Design the rail on which two gripper fingers slide apart. The datum is its seat on the body; heights run forward, positions are (along travel, across) from the centre, in mm.

- Rollers, 2.5 × 2.4, crossed at 45 degrees, in two rows at height 4.6, (±4.8 across). The outermost axis reaches 16.6 along.
- Finger bases are 9.3 wide and start at height 2.2. End plates on them reach ±5.8 across, inside the roller tracks.
- Levers, 3 thick, come through the seat at ±10.6 along and swing ±1.6.
- Four M2.5 bolts at (±14.7, ±9.3), heads 4.5 across, bearing at height 6.8.
- Two 2 mm dowels at (5, 9), (−5, −9), standing 2.4 out of the body.
- A cover leaves 39 × 23.6 free.

The worst roller carries 200 N. No formed grinding wheels. 4,000 a year.

Rolling contact at 200 N needs hard flanks, so the rail is 420 stainless: milled soft, hardened, then ground on the seat and raceways.

It is a channel 10 wide over a 2 mm floor, which clears the finger bases by 0.35 a side and 0.2 below. Each wall has a 90 degree V with flat flanks, which a plain wheel can grind. A 0.8 slot in the root clears the wheel and the rollers' edges.

The length is 38, so the outermost roller stays supported and the cover still fits. Coned mouths at both ends let the rollers be fed in.

The bolts sit on the full 6.8 height. Between them the rails narrow to 17.2 above a 3.8 flange, which saves mass and keeps 2.1 of metal behind the relief slots. Windows of 9 × 4 pass the levers. The dowel holes are 2.1 across and 2.75 deep.

The part in CadQuery (millimetres):

```python
"""Guide. Channel along y, about the roller line at x = 0. The seat lies at x = 4.6, and heights run from it toward -x."""

from math import sqrt
import cadquery as cq

LEAD_IN = 0.3
BODY_L = 39.2
PIVOT_Y = 10.6
GUIDE_L, GUIDE_W, GUIDE_T, GUIDE_FLOOR, CHANNEL_W = 38, 23.2, 6.8, 2, 10
WAIST_L, WAIST_R, GUIDE_RAIL_W, GUIDE_FLANGE_T = 24, 4.5, 17.2, 3.8  # the rails are lightened between the bolts only
WINDOW_L, WINDOW_W = 9, 4
ROLLER_D = 2.5
RACE_AT, RACE_Z = 43.8, 4.8
PRELOAD = 0.002  # each finger's rollers are picked in steps of 0.001 to be this much larger than their raceways
RACE_APEX = (ROLLER_D - PRELOAD) / sqrt(2)
RELIEF_W, RELIEF_DEPTH = 0.8, 1.7  # a slot in each raceway's root clears the rollers' edges and the grinding wheel
RACE_MOUTH_D = 3.6  # lead-in at the guide's ends
ROOT_R = 0.5  # inside corners of the hardened pieces
BOLT_Y = 14.7
BOLT_Z = 9.3
BOLT_HOLE = 2.8
DOWEL_SPOTS = [(5, 9), (-5, -9)]
DOWEL_HOLE, DOWEL_HOLE_DEPTH = 2.1, 2.75
SIDES = (1, -1)


def raceway(side):
    """A V raceway across y in one of the guide's walls, about the roller line at x = 0."""
    shoulder = RACE_APEX - RELIEF_W / 2
    half = [(RACE_APEX, 0), (RELIEF_W / 2, shoulder), (RELIEF_W / 2, RELIEF_DEPTH)]
    outline = [(x, side * (RACE_Z + z)) for x, z in half + [(-x, z) for x, z in half[::-1]]]
    return cq.Workplane("XZ").polyline(outline).close().extrude(GUIDE_L / 2, both=True)


seat = RACE_AT - BODY_L

channel = (
    cq.Workplane("XY", origin=(seat - GUIDE_FLOOR - GUIDE_T / 2, 0, 0))
    .box(GUIDE_T, GUIDE_L, CHANNEL_W)
    .edges("|Y and >X")
    .fillet(ROOT_R)
)
guide = cq.Workplane("XY", origin=(seat - GUIDE_T / 2, 0, 0)).box(GUIDE_T, GUIDE_L, GUIDE_W).cut(channel)

for side in SIDES:
    guide = guide.cut(raceway(side))
    for end in SIDES:
        mouth = cq.Solid.makeCone(
            RACE_MOUTH_D / 2,
            0,
            RACE_MOUTH_D / 2,
            pnt=cq.Vector(0, end * GUIDE_L / 2, side * RACE_Z),
            dir=cq.Vector(0, -end, 0),
        )
        guide = guide.cut(cq.Workplane(obj=mouth))

    waist = (
        cq.Workplane("YZ", origin=(seat - GUIDE_FLANGE_T, 0, 0))
        .center(0, side * (GUIDE_RAIL_W + GUIDE_W / 2) / 2)
        .rect(WAIST_L, GUIDE_W / 2)
        .extrude(-GUIDE_T)
        .edges("|X")
        .fillet(WAIST_R)
        .faces(">X")
        .edges()
        .fillet(ROOT_R)
    )
    guide = guide.cut(waist)

guide = (
    guide.copyWorkplane(cq.Workplane("YZ", origin=(seat, 0, 0)))
    .pushPoints([(-PIVOT_Y, 0), (PIVOT_Y, 0)])
    .slot2D(WINDOW_L, WINDOW_W)
    .cutBlind(-GUIDE_T)
    .rarray(2 * BOLT_Y, 2 * BOLT_Z, 2, 2)
    .hole(BOLT_HOLE)
    .pushPoints(DOWEL_SPOTS)
    .cskHole(DOWEL_HOLE, DOWEL_HOLE + 2 * LEAD_IN, 90, depth=DOWEL_HOLE_DEPTH)
)

result = guide
```
